At 978 mm from the centreline a drone's port wing bends down by about 7.5°, and two carbon spars have to be joined there inside an aerofoil 241 mm long and about 26 high. Positions are from the leading edge at the bend. The inner spar, 16 mm in diameter, arrives 71 mm aft, swept back 24° and level. The outer one, 8 mm, leaves 87 mm aft, swept 19° and falling 7.4°. At 3.8 g the outer panel lifts with 31 N at 172 mm, so 5.3 N m must pass. Wing leads cross the rib 115 mm aft. The 0.4 mm skins are bonded to its edge. Build quantity is 200 a year.

The two spars meet at different angles and their ends lie 16 mm apart along the chord, so the joint is a single solid with two skewed sockets. Sintering in PA12 makes that without a tool.

The inner spar sits 24 mm deep in a collar of 19.4 mm, with walls of 1.6 mm. The outer spar sits 28 mm deep in a 16 mm collar with walls of 3.9 mm. Its moment becomes a couple of roughly 5.3 / 0.019 = 280 N between the socket's ends. Both bores have 0.2 mm on diameter for adhesive and a lead-in.

The web is only 2.4 mm thick, as it is meant mainly to hold the skins' shape. The collars' closed ends barely touch, so on its own the web would also have to pass the 5.3 N m from one to the other. This would twist a strip 25 mm high at about 3 × 5300 / (25 × 2.4²) = 110 MPa, and PA12 bears some 28 in shear. So a solid block 10 mm thick joins the collars from skin to skin, 70 to 90 mm aft, from 3 mm inboard of the bend to 7 mm outboard, with the outer socket bored into it. For a section 25 × 10 mm the factor is 0.258, and the stress about 5300 / (0.258 × 25 × 10²) = 8 MPa. A 30 × 13 mm opening passes the leads, and two more openings lighten it. Its edge lies 0.55 mm inside the outer surface: 0.4 for the skin and 0.15 for glue.

The part in CadQuery (millimetres):

```python
"""Port bend rib, in the aircraft's axes: x out to port from the centreline, y aft, z up. The leading edge at the bend is at y = 109, z = 259."""

import math
import cadquery as cq

HALF_SPAN = 1345
SWEEP = 25  # leading edge
APEX_Y = -347  # where the swept leading edges would meet
ROOT_X, BEND_X, CAP_X = 370, 978, 1316  # corners of the trailing edge; start of the tip cap
TAIL = [(ROOT_X, 211, 240), (BEND_X, 350, 260), (HALF_SPAN, 446, 221)]  # x, y, z
WING = [(ROOT_X, 255, 0.11, 0.2), (BEND_X, 259, 0.11, 0.17), (CAP_X, 214, 0.09, 0), (HALF_SPAN, 210, 0.09, 0)]
REFLEX = 0.75  # share of the chord at which the camber turns; with the washout, the wing trims at cruise with neutral elevons
SKIN = 0.4
TAIL_T = 0.85  # half thickness of the section at its tail, before the two faces close on each other
BOND = 0.15  # glue line
FIT = SKIN + BOND  # ribs and frames lie this far inside the outer surface
JOINT_X = 516
JOINT_ANGLE = 24
JOINT_Y = APEX_Y + JOINT_X * math.tan(math.radians(SWEEP))
JOINT = cq.Plane(  # the wing's root joint: x out along the inner spar, y aft
    (JOINT_X, JOINT_Y, 0.0),
    (math.cos(math.radians(JOINT_ANGLE)), math.sin(math.radians(JOINT_ANGLE)), 0.0),
    (0.0, 0.0, 1.0),
)
UPPER, LOWER = 1, -1


def straight(rows, column, x):
    a, b = next(pair for pair in zip(rows, rows[1:]) if x <= pair[1][0])
    return a[column] + (b[column] - a[column]) * (x - a[0]) / (b[0] - a[0])


def chord_line(x):
    """y and z of the leading edge, then of the trailing edge."""
    return (APEX_Y + x * math.tan(math.radians(SWEEP)), straight(WING, 1, x),
            straight(TAIL, 1, x), straight(TAIL, 2, x))


def naca(t):
    """Half thickness of a NACA four-digit section of unit chord and thickness."""
    return 5 * (0.2969 * math.sqrt(t) - 0.126 * t - 0.3516 * t ** 2 + 0.2843 * t ** 3 - 0.1036 * t ** 4)


def contour(x, t, side):
    """y and z of the outer surface at the share t of the chord: a reflexed aerofoil."""
    y0, z0, y1, z1 = chord_line(x)
    edge = side * (TAIL_T - (TAIL_T - SKIN - BOND / 3) * t ** 24)
    z0 += side * BOND / 3
    thickness, camber = straight(WING, 2, x), straight(WING, 3, x)
    z = z0 + (z1 + edge - z0) * t + (y1 - y0) * (camber * t * (1 - t) * (REFLEX - t) + side * thickness * naca(t))
    return y0 + (y1 - y0) * t, z


def surface(x, y, side):
    """Height of the upper or lower surface."""
    y0, _, y1, _ = chord_line(x)
    return contour(x, min(max((y - y0) / (y1 - y0), 0), 1), side)[1]


def midway(x, y):
    return cq.Vector(x, y, (surface(x, y, UPPER) + surface(x, y, LOWER)) / 2)


def profile(x, side, depth, steps=28, short=3):
    """Points on one side of the section at x, from the nose aft, depth inside the outer surface; short is the number of points left off at the thin trailing edge."""
    points = []
    for k in range(steps + 1 - short):
        t = (1 - math.cos(math.pi * k / steps)) / 2
        before, here, after = (cq.Vector(x, *contour(x, max(t + d, 0), side)) for d in (-1e-4, 0, 1e-4))
        inward = cq.Vector(0, 1, 0) if k == 0 else (after - before).cross(cq.Vector(side, 0, 0)).normalized()
        spanwise = cq.Vector(0, *contour(x + 0.5, t, side)) - cq.Vector(0, *contour(x - 0.5, t, side))
        points.append(here + inward * (depth * math.hypot(1, spanwise.dot(inward))))
    return points


def curve(points):
    return cq.Edge.makeSpline(points, parameters=list(range(len(points))))


def room(x0, x1, depth=FIT):
    """All that lies more than depth inside the outer surface, creased at the bend."""
    def section(x):
        top, bottom = (profile(x, side, depth) for side in (UPPER, LOWER))
        round_nose = curve([*top[:0:-1], (top[0] + bottom[0]) * 0.5, *bottom[1:]])
        return cq.Wire.assembleEdges([round_nose, cq.Edge.makeLine(bottom[-1], top[-1])])

    faces = []
    for a, b in ((x0, BEND_X), (BEND_X, x1)):
        bay = cq.Solid.makeLoft([section(a + (b - a) * k / 4) for k in range(5)])
        faces += [f for f in bay.Faces() if not all(abs(v.X - BEND_X) < 1e-3 for v in f.Vertices())]
    return cq.Solid.makeSolid(cq.Shell.makeShell(faces)).fix()


TALL = (150, 360)  # clears the body above and below
LEAD_IN = 0.4


def aim(point, way):
    return cq.Workplane(cq.Plane(point, way.cross(cq.Vector(0, 0, 1)), way))


def block(x, y, z):
    return cq.Workplane(origin=(x[0], y[0], z[0])).box(x[1] - x[0], y[1] - y[0], z[1] - z[0], centered=False)


def boss(d, z, place):
    return place.workplane(offset=z[0]).circle(d / 2).extrude(z[1] - z[0])


MAIN_SPAR = JOINT.toWorldCoords((0, 75, 261))
MAIN_D = 16
REAR_D = 8
MAIN_END = MAIN_SPAR + JOINT.xDir * ((BEND_X - 4 - MAIN_SPAR.x) / math.cos(math.radians(JOINT_ANGLE)))
OUTER_SPAR_ENDS = midway(BEND_X + 3, 196), midway(CAP_X - 8, 311)
OUTER_SPAR = aim(OUTER_SPAR_ENDS[0], OUTER_SPAR_ENDS[1] - OUTER_SPAR_ENDS[0])
BEND_LEAD = midway(BEND_X, 224)


def make_port_bend_rib():
    """Joins the main spar to the drooped outer spar."""
    main = aim(MAIN_END, JOINT.xDir * -1)
    piece = (
        block((BEND_X - 1.2, BEND_X + 1.2), (100, 335), TALL)
        .union(boss(MAIN_D + 3.4, (-8, 24), main))
        .union(boss(REAR_D + 8, (-4, 28), OUTER_SPAR))
        .union(block((BEND_X - 3, BEND_X + 7), (179, 199), TALL))  # passes the outer panel's bending from collar to collar
    )
    # Bores with a lead-in.
    for place, d, depth in ((main, MAIN_D + 0.2, 24), (OUTER_SPAR, REAR_D + 0.2, 28)):
        piece = piece.copyWorkplane(place.workplane(offset=depth)).cskHole(d, d + 2 * LEAD_IN, 90, depth)
    for point, length, height in ((BEND_LEAD, 30, 13), (midway(BEND_X, 142), 34, 12), (midway(BEND_X, 268), 36, 8)):
        window = (
            cq.Workplane(origin=(BEND_X, point.y, point.z))
            .box(4, length, height)
            .edges("|X")
            .fillet(height / 2 - 0.5)
        )
        piece = piece.cut(window)
    return piece.intersect(cq.Workplane(obj=room(BEND_X - 50, BEND_X + 50)))


result = make_port_bend_rib()
```
